This cover closes the motor side of a gearbox and carries two shafts. Datum: the motor's axis in the joint face; y across, z up, depths outward.

The box's flange spans y -125 to 84 and z ±77. It has M8 holes at (-115, ±42), (-65, ±67), (20, ±67) and (74, ±50), and 8 mm dowels at (-115, 0) and (72, -8). On the datum axis sit a 42 mm bearing, whose shim ends at depth 8.55, and a 38 mm seal from there to 14.5. Outside the seal, from depth 15, turns a 42 mm coupling hub. At (35, 24.5), a 35 mm bearing cup with its shim ends at 15.25 and pushes outward with up to 4 kN; that shaft stops inside.

A motor adapter, 160 mm round with a 50 mm bore, butts at depth 19.5 on four M8 studs, on a 130 mm circle at 45°. Oil at 80 °C inside, hosing outside. Shims get changed in service. 2,000 a year.

Two bearing seats must stay in place under load and heat, so the cover is grey iron, which grows about as much as the steel bearings. It is sand-cast, then machined from both sides.

The plate is 14 mm thick, with a 160 mm round boss up to 19.5 mm for the adapter. A 49.96 mm spigot stands 4 mm further and centres it. Its 44 mm mouth clears the coupling hub by 1 mm all round. Between the two bearing seats, 4.2 mm of iron is left.

The second seat is blind, so it needs no seal. Behind the cup, a 30 mm relief, 1 mm deep, gives a puller room, and 3.25 mm of floor remains. The 4 kN shears a 35 mm circle of 4.25 mm: about 9 MPa. Both seats have 0.02 mm of play, so the rings slide out for new shims.

The cover screws are sunk, with 5.5 mm under their heads, because the adapter covers some of them. Stud holes stop 3.5 mm short of the joint face, and the drill's point takes 2 mm of that. The one at (46, 46) passes 2.6 mm from the second seat, which holds oil. Iron so thin may be porous, so the studs go in with thread sealant.

Liquid sealant on the joint face and under the adapter keeps oil in and water out. It isn't modelled, and is renewed whenever the cover comes off for new shims.

The model, in CadQuery:

```python
"""Input cover. The origin is the datum, but x runs across (y in the text), y up (z in the text) and z into the gearbox, so depths are negative.

Constants in _X, _Y and _Z are places in the whole gearbox: along the motor's axis, across and up, from the output axis and the mid-plane.
"""

import math
import cadquery as cq

EDGE = 0.5  # lead-in chamfer
BREAK = 0.4  # chamfer round the cut faces of sand castings
DRAFT = 1  # sand castings
CORE_DRAFT = 3  # the corner pads; the blend at the boss's foot has twice as much
STOCK = 2  # machining stock on sand castings
SEAT_PLAY = 0.02  # H7 at its upper end: the rings that shims set slide out by hand
SLIP = 0.04
PITCH = {2.5: 0.45, 3: 0.5, 4: 0.7, 5: 0.8, 6: 1, 8: 1.25, 12: 1.75}  # ISO 261, coarse
CLEAR = {3: 3.4, 4: 4.5, 5: 5.5, 6: 6.6, 8: 9}  # ISO 273
BALL = {6201: (12, 32, 10), 16004: (20, 42, 8), 6204: (20, 47, 14), 6205: (25, 52, 15)}  # ISO 15: bore, outside, width
TAPER = {30202: (15, 35, 11.75, 11, 10, 4.7, 14, 11), 32005: (25, 47, 15, 15, 11.5, 5.2, 19, 14), 32013: (65, 100, 23, 23, 17.5, 8.2, 26, 15.5)}
MOTOR_Y = -35
MODULE, HELIX, PINION_TEETH, WHEEL_TEETH = 1.25, 15, 19, 47  # first stage
CENTRES = MODULE * (PINION_TEETH + WHEEL_TEETH) / 2 / math.cos(math.radians(HELIX))
BEVEL_Z = math.sqrt(CENTRES**2 - MOTOR_Y**2)  # the bevel pinion's axis
JOINT_X, JOINT_Y, JOINT_Z, JOINT_CUT = -111, (-160, 49), 77, 9  # the flange that takes the input cover
COVER_SCREWS = [(y, side * z) for y, z in ((-150, 42), (-100, 67), (-15, 67), (39, 50)) for side in (1, -1)]
COVER_M = 8
DOWELS = [(-150, 0), (37, -8)]
DOWEL_D = 8
FINE_SHIM = 0.5
PULLER_D = 30
PULLER_ROOM = 1
OUTER_CONE_X = -114
OUTER_CUP_X = OUTER_CONE_X - TAPER[30202][2]
END_PLAY = 0.05  # of the input shaft, set by the shim behind its bearing in the cover
INPUT_BEARING_X = JOINT_X - BALL[16004][2]
INPUT_SEAT_X = INPUT_BEARING_X - END_PLAY - FINE_SHIM
COVER_X, COVER_BOSS_X, COVER_BOSS_END_X, ROUND_D = -125, -130.5, -121, 160
COVER_PAD, COVER_PAD_X = 25, -128
SPIGOT_D, SPIGOT_X, SPIGOT_MOUTH_D = 50, -134.5, 44
INPUT_SEAL, INPUT_SEAL_X = (28, 38, 6), -125.5
COVER_SINK_D, COVER_GRIP = 14, 5.5
STUD_PCD = 130
STUD_M = 8
STUD_TAP = 13.5


def lean(height, angle=DRAFT):
    return height * math.tan(math.radians(angle))


def tap_drill(m, pitch=None):
    return round(m - (pitch or PITCH[m]) + 0.01, 1)


def drill_depth(m, depth):
    return depth + 2 * PITCH[m]


def octagon(width, height, cut):
    x, y = width / 2, height / 2
    return [(x, cut - y), (x, y - cut), (x - cut, y), (cut - x, y), (-x, y - cut), (-x, cut - y), (cut - x, -y), (x - cut, -y)]


BEVEL_AT = (-MOTOR_Y, BEVEL_Z)
COVER_T, COVER_BOSS, SPIGOT_H = JOINT_X - COVER_X, JOINT_X - COVER_BOSS_X, JOINT_X - SPIGOT_X
CUP_SEAT = JOINT_X - OUTER_CUP_X + FINE_SHIM


def on_cover(points):
    return [(y - MOTOR_Y, z) for y, z in points]


COVER_PARTING = COVER_BOSS_END_X - JOINT_X  # parted where the round boss ends
middle, width = sum(JOINT_Y) / 2 - MOTOR_Y, JOINT_Y[1] - JOINT_Y[0]


def plate(height, taper):
    """The cover's outline, drafted from the parting plane."""
    return (
        cq.Workplane("XY", origin=(middle, 0, COVER_PARTING))
        .polyline(octagon(width, 2 * JOINT_Z, JOINT_CUT))
        .close()
        .extrude(height, taper=taper)
    )


cover = plate(-COVER_PARTING, DRAFT).faces(">Z").edges().chamfer(BREAK)
cover = cover.union(plate(-COVER_T - COVER_PARTING, DRAFT))

# pads at the two corners at y -125 in the text
pad_limit = octagon(width - EDGE, 2 * JOINT_Z - EDGE, JOINT_CUT)
pads = (
    cq.Sketch()
    .push([(JOINT_Y[0] - MOTOR_Y, side * JOINT_Z) for side in (1, -1)])
    .rect(2 * COVER_PAD, 2 * COVER_PAD)
    .reset()
    .vertices()
    .fillet(COVER_PAD / 5)
    .reset()
    .push([(middle, 0)])
    .polygon([*pad_limit, pad_limit[0]], mode="i")
    .reset()
)
cover = cover.union(
    cq.Workplane("XY", origin=(0, 0, -COVER_T)).placeSketch(pads).extrude(COVER_PAD_X - COVER_X, taper=CORE_DRAFT)
)

# the round boss, cast with stock on its face
boss_h = COVER_BOSS + COVER_PARTING
boss_r = ROUND_D / 2 - lean(COVER_BOSS) * boss_h / (boss_h + STOCK)
boss = (
    cq.Workplane("XZ")
    .polyline([(0, COVER_PARTING), (ROUND_D / 2, COVER_PARTING), (boss_r, -COVER_BOSS), (0, -COVER_BOSS)])
    .close()
    .revolve(360, (0, 0), (0, 1))
    .faces("<Z")
    .edges()
    .chamfer(BREAK)
)

# the blend at the boss's foot
blend_r = ROUND_D / 2 + STOCK - EDGE / 2
blend_mid = STOCK * math.sqrt(0.5)
blend = (
    cq.Workplane("XZ")
    .moveTo(0, -COVER_T - STOCK)
    .lineTo(blend_r - STOCK, -COVER_T - STOCK)
    .threePointArc((blend_r - blend_mid, -COVER_T - STOCK + blend_mid), (blend_r, -COVER_T))
    .lineTo(0, -COVER_T)
    .close()
    .revolve(360, (0, 0), (0, 1))
    .intersect(plate(-COVER_BOSS, 2 * CORE_DRAFT))
)

spigot = (
    cq.Workplane("XY", origin=(0, 0, -SPIGOT_H))
    .circle((SPIGOT_D - SLIP) / 2)
    .extrude(SPIGOT_H + COVER_PARTING)
    .faces("<Z")
    .edges()
    .chamfer(EDGE)
)
cover = cover.union(boss).union(blend).union(spigot)

# the input shaft's bore: mouth, seal and bearing
mouth_r, seal_r, bearing_r = SPIGOT_MOUTH_D / 2, INPUT_SEAL[1] / 2, (BALL[16004][1] + SEAT_PLAY) / 2
seal_z, seat_z = INPUT_SEAL_X - JOINT_X, INPUT_SEAT_X - JOINT_X
input_bore = (
    cq.Workplane("XZ")
    .polyline([
        (0, -SPIGOT_H),
        (mouth_r + EDGE, -SPIGOT_H),
        (mouth_r, -SPIGOT_H + EDGE),
        (mouth_r, seal_z),
        (seal_r + EDGE, seal_z),
        (seal_r, seal_z + EDGE),
        (seal_r, seat_z - EDGE),
        (seal_r + EDGE, seat_z),
        (bearing_r, seat_z),
        (bearing_r, -EDGE),
        (bearing_r + EDGE, 0),
        (0, 0),
    ])
    .close()
    .revolve(360, (0, 0), (0, 1))
)
cover = cover.cut(input_bore)

joint_face = cq.Workplane("XY")
boss_face = cq.Workplane(cq.Plane(origin=(0, 0, -COVER_BOSS), xDir=(1, 0, 0), normal=(0, 0, -1)))

# the pinion's outer bearing: a blind seat, which keeps the oil in
cup = TAPER[30202][1] + SEAT_PLAY
cover = (
    cover.copyWorkplane(joint_face)
    .pushPoints([BEVEL_AT])
    .cboreHole(PULLER_D, cup, CUP_SEAT, CUP_SEAT + PULLER_ROOM)
    .edges(cq.selectors.NearestToPointSelector((*BEVEL_AT, 0)))
    .chamfer(EDGE)
)

cover = (
    cover.copyWorkplane(boss_face)
    .pushPoints(on_cover(COVER_SCREWS))
    .cboreHole(CLEAR[COVER_M], COVER_SINK_D, COVER_BOSS - COVER_GRIP)
)
# the open sinks; the adapter covers the others
cover = (
    cover.edges("%CIRCLE")
    .filter(lambda e: abs(e.Center().z + COVER_T) < 0.01 and abs(e.radius() - COVER_SINK_D / 2) < 0.01)
    .chamfer(BREAK)
)

cover = cover.copyWorkplane(joint_face).pushPoints(on_cover(DOWELS)).hole(DOWEL_D + SLIP / 2)
cover = (
    cover.copyWorkplane(boss_face)
    .polarArray(STUD_PCD / 2, 45, 360, 4)
    .cboreHole(tap_drill(STUD_M), STUD_M, STUD_TAP, drill_depth(STUD_M, STUD_TAP))
)

result = cover
```
